- Job: the wall between the driver's well and the front wheels of a tow tractor. It also carries the cowl. 100 a year.
- Datum: x from the centreline to the driver's left, y rearward from the well-side face, z from the ground.
- Side plates: inner faces at x ±376. Floor: meets the well side at z 240 to 245.
- Two steering-head plates meet the front at z 492 to 500 and 572 to 580.
- Cowl: a 5 mm wall standing at y −100 to −95, z 670, braced back to y 0.
- Cable grommet, 50 hole: x −175, z 205. Brake hose grommet, 14 hole: x 215, z 218.
- On top, Ethernet box at x 325, y −38: 24 hole, M4 at ±22. Brake reservoir at x −300, y −45: 14 hole, M4 at ±30.
- Tyres sweep to y −37 below z 410. Ground clearance 90.
- Load: 300 N pull on the steering wheel, 615 above the cowl's foot. Wheel spray.

The wall has to close the well and give the cowl a foot about 100 mm ahead of it. One 5 mm S235 plate does both: laser cut, then bent once at the top into a ledge reaching y −102. A separate shelf would put a weld along the edge that the cowl loads.

The pull makes 300 × 615 = 185 N m. Across the 752 mm width at the bend that is 59 MPa, far below yield, so the ledge needs no gussets.

The wall runs from z 100 to 670 and fills the space between the side plates, so its edges can be welded to them. Its front face at y −5 leaves 32 mm to the tyres.

The grommet holes are cut in the flat. The four M4 holes are tapped straight into the 5 mm ledge, which saves loose nuts under it. The inside bend radius equals the plate thickness. The wall is painted with the welded body.

The part in CadQuery (millimetres):

```python
"""Bulkhead. Its well-side face lies at y -700 here, so y is the brief's less 700; x and z are the brief's."""

import cadquery as cq

SIDES = (1, -1)
PLATE = 5
BEND = 5
GROMMET_HOLE = 50
WAY_HOLE = 24
LEAD_HOLE = 14
HALF_WIDTH = 381
INSIDE = HALF_WIDTH - PLATE
SILL_Z = 100
WELL_FRONT = -700
BAND_TOP = 670
LEDGE_Y = -802
DUCT_X = -175
DUCT_Z = 205
PORT_AT = (325, -738)
PORT_PITCH = 44
RESERVOIR_AT, RESERVOIR_PITCH, HOSE_WAY = (-300, -745), 60, (215, 218)  # the reservoir near the ledge's right end (x, y), and the brake hose's hole in the wall (x, z)


def pair_of(place, pitch):
    return [(place[0] + s * pitch / 2, place[1]) for s in SIDES]


PORT_SCREWS = pair_of(PORT_AT, PORT_PITCH)
RESERVOIR_SCREWS = pair_of(RESERVOIR_AT, RESERVOIR_PITCH)

wall = (
    cq.Workplane("YZ")
    .polyline([
        (WELL_FRONT, SILL_Z),
        (WELL_FRONT, BAND_TOP),
        (LEDGE_Y, BAND_TOP),
        (LEDGE_Y, BAND_TOP - PLATE),
        (WELL_FRONT - PLATE, BAND_TOP - PLATE),
        (WELL_FRONT - PLATE, SILL_Z),
    ])
    .close()
    .extrude(INSIDE, both=True)
    .edges("|X and >Y and >Z")
    .fillet(BEND + PLATE)
    .edges(cq.selectors.NearestToPointSelector((0, WELL_FRONT - PLATE, BAND_TOP - PLATE)))
    .fillet(BEND)
)

wall_holes = (
    cq.Workplane("XZ", origin=(0, WELL_FRONT - PLATE, 0))
    .pushPoints([(DUCT_X, DUCT_Z)])
    .circle(GROMMET_HOLE / 2)
    .pushPoints([HOSE_WAY])
    .circle(LEAD_HOLE / 2)
    .extrude(-2 * PLATE)
)

result = (
    wall.cut(wall_holes)
    .faces(">Z")
    .workplane(origin=(0, 0, BAND_TOP))
    .pushPoints([PORT_AT])
    .hole(WAY_HOLE, 2 * PLATE)
    .pushPoints([RESERVOIR_AT])
    .hole(LEAD_HOLE, 2 * PLATE)
    .pushPoints(PORT_SCREWS + RESERVOIR_SCREWS)
    .hole(4, 2 * PLATE)
)
```
